At each end of a lifting arm's main link, a cross-piece must house the two pivot bearings and pass their load into the link, a rectangular steel tube 120 mm wide and 100 mm high with 4 mm walls. The bearings are 62 mm outside and 25 mm wide, and turn on a 30 mm pin; their outer faces are 188 mm apart, in a fork 196 mm wide. A load swung out sideways presses the two bearings in opposite directions with up to 11 kN each. The machine uses two of these, 120 a year.

The sideways load is a twist, and the wide bearing spacing exists to resist it, so both seats belong in one stiff piece that crosses the tube. I turn it from S355, which welds well to the link: 80 mm in diameter and 188 mm long, through both tube walls and 34 mm proud on each side.

The bearings sit flush in the ends, in seats 25 mm deep and 0.025 mm tight. Between them the bore narrows to 54 mm, which leaves a 4 mm shoulder behind each outer ring and clears the pin amply.

The wall is 9 mm around the bearings. At the tube's wall the overhang makes 11,000 × 21.5 = 237 N·m, only about 6 MPa, so the seats stay round under load. Welding is what can spoil them: the seams to the tube run within 9 mm of the seats, and their shrinkage can pull a finished seat out of round by more than its 0.025 mm fit allows. So I first turn the seats to 60 mm only, and bore both to the size drawn once the piece is welded into the link. Chamfers of 0.8 mm start the bearings.

The model, in OpenSCAD:

```openscad
// Link boss.

$fn = 96;

BALL_TIGHT = 0.025;
LINK_BEARING = [30, 62, 25];
LINK_HALF = 94;
EYE_D = 80;
LINK_BOSS_BORE = 54;

seat = LINK_BEARING[1];
wide = LINK_BEARING[2];
lead = 0.8;

eye_r = EYE_D / 2;
seat_r = (seat - BALL_TIGHT) / 2;
bore_r = LINK_BOSS_BORE / 2;
shoulder = LINK_HALF - wide;

// Half section of a turned piece along z. Edges get a lead-in chamfer.
module half_section() {
    polygon([
        // outside
        [eye_r - lead, -LINK_HALF],
        [eye_r, -LINK_HALF + lead],
        [eye_r, LINK_HALF - lead],
        [eye_r - lead, LINK_HALF],
        // upper bearing seat
        [seat_r + lead, LINK_HALF],
        [seat_r, LINK_HALF - lead],
        [seat_r, shoulder],
        // bore
        [bore_r + lead, shoulder],
        [bore_r, shoulder - lead],
        [bore_r, -shoulder + lead],
        [bore_r + lead, -shoulder],
        // lower bearing seat
        [seat_r, -shoulder],
        [seat_r, -LINK_HALF + lead],
        [seat_r + lead, -LINK_HALF]
    ]);
}

rotate_extrude() half_section();
```
